The lower body of a small robot car carries its axles, motors and upper deck. Datum: middle of the front face, underside; y rearward, z up. All sizes in mm.

- Front axles: an M3 screw and locknut each side at y 39, z 13.2; the washer seats at x ±44. Each carries up to 45 N, 17.4 outboard.
- Two gearmotors lie against the side walls' inner faces, x ±42, shafts at y 116.4, z 13.2. Case 22.4 high, 18.8 thick, ending 52.8 behind the shaft. Behind the shaft: 4 mm peg at 11.2; two M3 holes at 20.6, 17.5 apart; a hook 1.6 proud at 28.5 to 33; a strap 8 high, 0.3 proud, at 25.8 to 37.3.
- Deck: 83.4 × 168.4 × 2.4, flush with the rim at z 35; M3 screws at x ±38.3, y 5.8 and 167.2.
- Driver board, 25 × 21 × 1.6, upright at y 86.
- Accessories: two upright M3 screws, 60 apart, ahead of the front.
- Indoors; 100 a year.

One open box can hold every interface, and at 100 a year printing it in PLA avoids a mould. It prints floor down.

The 22.4 mm motor case lying on a 2 mm floor puts the shaft at 2 + 11.2 = 13.2 mm, as asked. The motors end at y 169.2, so the tub is 173 mm long with 2 mm walls.

Each side wall has holes for shaft, peg and screws, and a 14 × 10 mm window for the hook and strap, so the case lies flat. Windows in the floor let a spanner reach the lower motor nuts.

At the front axles a pad doubles the wall to 4 mm, and a trap behind it keeps the locknut from turning.

The deck rests on ledges 1.5 mm wide and four corner posts with slots for captive nuts. Ledges, posts and front lugs stand on slopes, so they print without supports. Two slotted posts take the driver board from above.

The part in build123d (millimetres):

```python
"""Tub. The lower storey."""

import math
from build123d import *

SIDES = (1, -1)  # left, right
WALL = 2
GAP, SLIDE = 0.2, 0.3  # play of printed pieces that are pushed together, and of those that must drop in
LEAD_IN, RAMP = 0.4, 1  # chamfers that guide a piece in
LAYER = 0.2
UP = (Align.CENTER, Align.CENTER, Align.MIN)
DOWN = (Align.CENTER, Align.CENTER, Align.MAX)
M3, M3_CLEAR = 3, 3.4
NUT_FLATS, NUT_H, LOCKNUT_H = 5.5, 2.4, 4  # ISO 4032 and ISO 10511 M3
NUT_SLOT_W, NUT_SLOT_H = NUT_FLATS + GAP, NUT_H + GAP
LINKS = 10
LINK_PITCH = 17.2
LINK_T = 5
LINK_ANGLE = 360 / LINKS
PITCH_R = LINK_PITCH / 2 / math.sin(math.radians(LINK_ANGLE / 2))
FRONT_Y = 39
WHEELBASE = 4.5 * LINK_PITCH  # 19 links also close round both wheels of a side, with no tensioner
REAR_Y = FRONT_Y + WHEELBASE
AXLE_Z = PITCH_R + LINK_T / 2
GEARBOX_H = 22.4
GEARBOX_T = 18.8
GEARBOX_NOSE = 11.2
GEARBOX_L = 37
NECK_L = 11.5
MOUNT_X = 20.6
MOUNT_PITCH = 17.5
PEG_X = 11.2
PEG_D = 4
MOTOR_X = GEARBOX_L - GEARBOX_NOSE
TUB_W, TUB_L, TUB_H, TUB_R = 88, 173, 35, 2.5
TUB_Z = AXLE_Z - GEARBOX_H / 2 - WALL
DECK_Z = TUB_Z + TUB_H
DECK_T = 2.4
INNER_X = TUB_W / 2 - WALL
LUG_PITCH, LUG_W, LUG_OUT, LUG_DROP, LUG_H, LUG_ROOT_H, LUG_R = 60, 7.4, 6.8, 5, 6, 10.5, 0.8
LUG_HOLE_Y, LUG_ROOF = -3, 1.8
BARS, BAR_H, BAR_OUT = ((16.4, 3.8), (32.4, 11.9)), 4, 0.6  # length, drop from the rim
STRIPE_Y, STRIPE_L, STRIPE_DROP, STRIPE_H, STRIPE_DEPTH = 12.5, 32, 5.4, 4, 0.4  # a recess in each side
SCREW_X, SCREW_IN = 38.3, 5.8
DECK_SCREWS = [(s * SCREW_X, y) for y in (SCREW_IN, TUB_L - SCREW_IN) for s in SIDES]
POST_W, POST_H, POST_ROOF, LEDGE_W, LEDGE_T = 8.2, 6, 3, 1.5, 1
PAD_W, PAD_T, SHAFT_HOLE = 16, 2, 7
TRAP_W, TRAP_T, TRAP_RISE = 10, 5.8, 5  # holds an idler's locknut
NUT_WINDOW_W, NUT_WINDOW_L, NUT_WINDOW_R, SPOT_D, SPOT_DEPTH = 12, 16, 1, 6.2, 0.5
HOOK_WINDOW_L, HOOK_WINDOW_H, HOOK_WINDOW_R = 14, 10, 2  # lets a gearmotor lie flat on the wall
PCB_T = 1.6
DRIVER_W = 25
DRIVER_H = 21
DRIVER_Y = 86
DRIVER_Z = DECK_Z - DECK_T - 2 * LAYER - DRIVER_H / 2  # the deck shuts its slots, two layers above it
SLOT_DEPTH, SLOT_POST_W, SLOT_POST_L, SLOT_POST_H = 1.5, 5.4, 8, 24


def across(y):
    """Sketch plane across the robot: x, z, with its normal forward."""
    return Plane.XZ.offset(-y)


def bridge_steps(span, hole):
    """Two layers that lead from a pocket's roof into a hole, so that the roof prints as straight bridges"""
    with BuildPart(mode=Mode.PRIVATE) as steps:
        Box(hole, span, LAYER, align=UP)
        Box(hole, hole, 2 * LAYER, align=UP)
    return steps.part


def nut_slot():
    """Room for an ISO 4032 M3 nut under z = 0; it slides in from +x."""
    with BuildPart(mode=Mode.PRIVATE) as slot:
        with BuildSketch():
            RegularPolygon(NUT_SLOT_W / 2, 6, major_radius=False)
            Rectangle(POST_W, NUT_SLOT_W, align=(Align.MIN, Align.CENTER))
        extrude(amount=-NUT_SLOT_H)
        add(bridge_steps(NUT_SLOT_W, M3_CLEAR + GAP))
    return slot.part


axle_z, seat_z = AXLE_Z - TUB_Z, TUB_H - DECK_T
with BuildPart() as tub:
    with BuildSketch():
        with Locations((0, TUB_L / 2)):
            RectangleRounded(TUB_W, TUB_L, TUB_R)
    extrude(amount=TUB_H)
    chamfer(tub.edges().group_by(Axis.Z)[0], LEAD_IN)
    with BuildSketch(Plane.XY.offset(WALL)):
        with Locations((0, TUB_L / 2)):
            RectangleRounded(TUB_W - 2 * WALL, TUB_L - 2 * WALL, TUB_R - WALL)
    extrude(amount=TUB_H, mode=Mode.SUBTRACT)

    # Ledges and corner posts carry the deck
    with BuildSketch(across(WALL)):
        Polygon((INNER_X, seat_z), (INNER_X - LEDGE_W, seat_z), (INNER_X - LEDGE_W, seat_z - LEDGE_T), (INNER_X, seat_z - LEDGE_T - LEDGE_W), align=None)
        mirror(about=Plane.YZ)
    extrude(amount=2 * WALL - TUB_L)
    # The posts stand out from the side walls on slopes, which leave room for the motors' cans
    for y in (WALL, TUB_L - WALL - POST_W):
        with BuildSketch(across(y)):
            Polygon((INNER_X, seat_z), (INNER_X - POST_W, seat_z), (INNER_X - POST_W, seat_z - POST_H), (INNER_X, seat_z - POST_H - POST_W), align=None)
            mirror(about=Plane.YZ)
        extrude(amount=-POST_W)
    for x, y in DECK_SCREWS:
        with Locations((x, y, seat_z)):
            Cylinder(M3_CLEAR / 2, POST_H + POST_W, align=DOWN, mode=Mode.SUBTRACT)
        with Locations(Location((x, y, seat_z - POST_ROOF), 90 if y < TUB_L / 2 else -90)):
            add(nut_slot(), mode=Mode.SUBTRACT)

    # Accessory lugs, each with a slot for an ISO 4032 M3 nut
    top = TUB_H - LUG_DROP
    for side in SIDES:
        x = side * LUG_PITCH / 2
        with BuildSketch(Plane.YZ.offset(x)):
            Polygon((0, top), (-LUG_OUT, top), (-LUG_OUT, top - LUG_H), (0, top - LUG_ROOT_H), align=None)
        extrude(amount=LUG_W / 2, both=True)
        with BuildSketch(Plane.XY.offset(top)):
            with Locations((x, 0)):
                Rectangle(LUG_W, LUG_OUT, align=(Align.CENTER, Align.MAX))
                RectangleRounded(LUG_W, 2 * LUG_OUT, LUG_R, mode=Mode.SUBTRACT)
        extrude(amount=-LUG_ROOT_H, mode=Mode.SUBTRACT)
        with Locations((x, LUG_HOLE_Y, top)):
            Cylinder(M3_CLEAR / 2, LUG_H - LEAD_IN, align=DOWN, mode=Mode.SUBTRACT)
        with Locations(Location((x, LUG_HOLE_Y, top - LUG_ROOF), 90 + side * 90)):
            add(nut_slot(), mode=Mode.SUBTRACT)

    # Grille bars
    for length, drop in BARS:
        with BuildSketch(Plane.YZ):
            z = TUB_H - drop
            Polygon((0, z + BAR_H / 2), (-BAR_OUT, z + BAR_H / 2), (-BAR_OUT, z - BAR_H / 2 + BAR_OUT / 2), (0, z - BAR_H / 2 - BAR_OUT / 2), align=None)
        extrude(amount=length / 2, both=True)

    # Side stripes
    with BuildSketch(across(STRIPE_Y)):
        x, z = TUB_W / 2, TUB_H - STRIPE_DROP
        Polygon((x, z), (x - STRIPE_DEPTH, z - STRIPE_DEPTH), (x - STRIPE_DEPTH, z - STRIPE_H), (x, z - STRIPE_H), align=None)
        mirror(about=Plane.YZ)
    extrude(amount=-STRIPE_L, mode=Mode.SUBTRACT)

    # Pads for the idler axles, each with a trap that an ISO 10511 M3 locknut drops into
    for side in SIDES:
        with Locations((side * (INNER_X - PAD_T / 2), FRONT_Y, WALL)):
            Box(PAD_T, PAD_W, seat_z - WALL, align=UP)
        with Locations((side * (INNER_X - PAD_T - TRAP_T / 2), FRONT_Y, WALL)):
            Box(TRAP_T, TRAP_W, axle_z + TRAP_RISE - WALL, align=UP)
        with BuildSketch(Plane.YZ.offset(side * (INNER_X - PAD_T))):
            with Locations((FRONT_Y, axle_z)):
                RegularPolygon(NUT_SLOT_W / 2, 6, major_radius=False, rotation=90)
                half = NUT_SLOT_W / 2
                Polygon((-half, 0), (half, 0), (half, TRAP_RISE - RAMP), (half + LEAD_IN, TRAP_RISE), (-half - LEAD_IN, TRAP_RISE), (-half, TRAP_RISE - RAMP), align=None)
        extrude(amount=-side * (LOCKNUT_H + GAP), mode=Mode.SUBTRACT)
    # Holes for the idler axles, and for the TT gearmotors' shaft, peg, screws, strap and hook
    with BuildSketch(Plane.YZ):
        with Locations((FRONT_Y, axle_z)):
            Circle((M3 + GAP) / 2)
        with Locations((REAR_Y, axle_z)):
            Circle(SHAFT_HOLE / 2)
        with Locations((REAR_Y + PEG_X, axle_z)):
            Circle(PEG_D / 2 + GAP)
        with Locations(*[(REAR_Y + MOUNT_X, axle_z + s * MOUNT_PITCH / 2) for s in SIDES]):
            Circle(M3_CLEAR / 2)
        with Locations((REAR_Y + MOTOR_X + NECK_L / 2, axle_z)):
            RectangleRounded(HOOK_WINDOW_L, HOOK_WINDOW_H, HOOK_WINDOW_R)
    extrude(amount=TUB_W / 2, both=True, mode=Mode.SUBTRACT)
    # Spot faces let the motor screws reach through their locknuts
    for side in SIDES:
        with BuildSketch(Plane.YZ.offset(side * TUB_W / 2)):
            with Locations(*[(REAR_Y + MOUNT_X, axle_z + s * MOUNT_PITCH / 2) for s in SIDES]):
                Circle(SPOT_D / 2)
        extrude(amount=-side * SPOT_DEPTH, mode=Mode.SUBTRACT)
    # Through these windows in the floor a spanner holds the motors' lower locknuts, and air reaches the motors
    with BuildSketch():
        with Locations(*[(s * (INNER_X - GEARBOX_T - NUT_WINDOW_W / 2 + NUT_WINDOW_R), REAR_Y + MOUNT_X) for s in SIDES]):
            RectangleRounded(NUT_WINDOW_W, NUT_WINDOW_L, NUT_WINDOW_R)
    extrude(amount=WALL, mode=Mode.SUBTRACT)

    # Slotted posts for the driver board
    slot_y, slot_z = DRIVER_Y + PCB_T / 2, DRIVER_Z - DRIVER_H / 2 - TUB_Z
    with Locations(*[(s * (DRIVER_W / 2 - SLOT_DEPTH + SLOT_POST_W / 2), slot_y, WALL) for s in SIDES]):
        Box(SLOT_POST_W, SLOT_POST_L, SLOT_POST_H, align=UP)
    with BuildSketch(Plane.YZ):
        half, mouth = (PCB_T + SLIDE) / 2, WALL + SLOT_POST_H
        with Locations((slot_y, 0)):
            Polygon((-half, slot_z), (half, slot_z), (half, mouth - RAMP), (half + LEAD_IN, mouth), (-half - LEAD_IN, mouth), (-half, mouth - RAMP), align=None)
    extrude(amount=DRIVER_W / 2 + SLIDE, both=True, mode=Mode.SUBTRACT)

result = tub.part
```
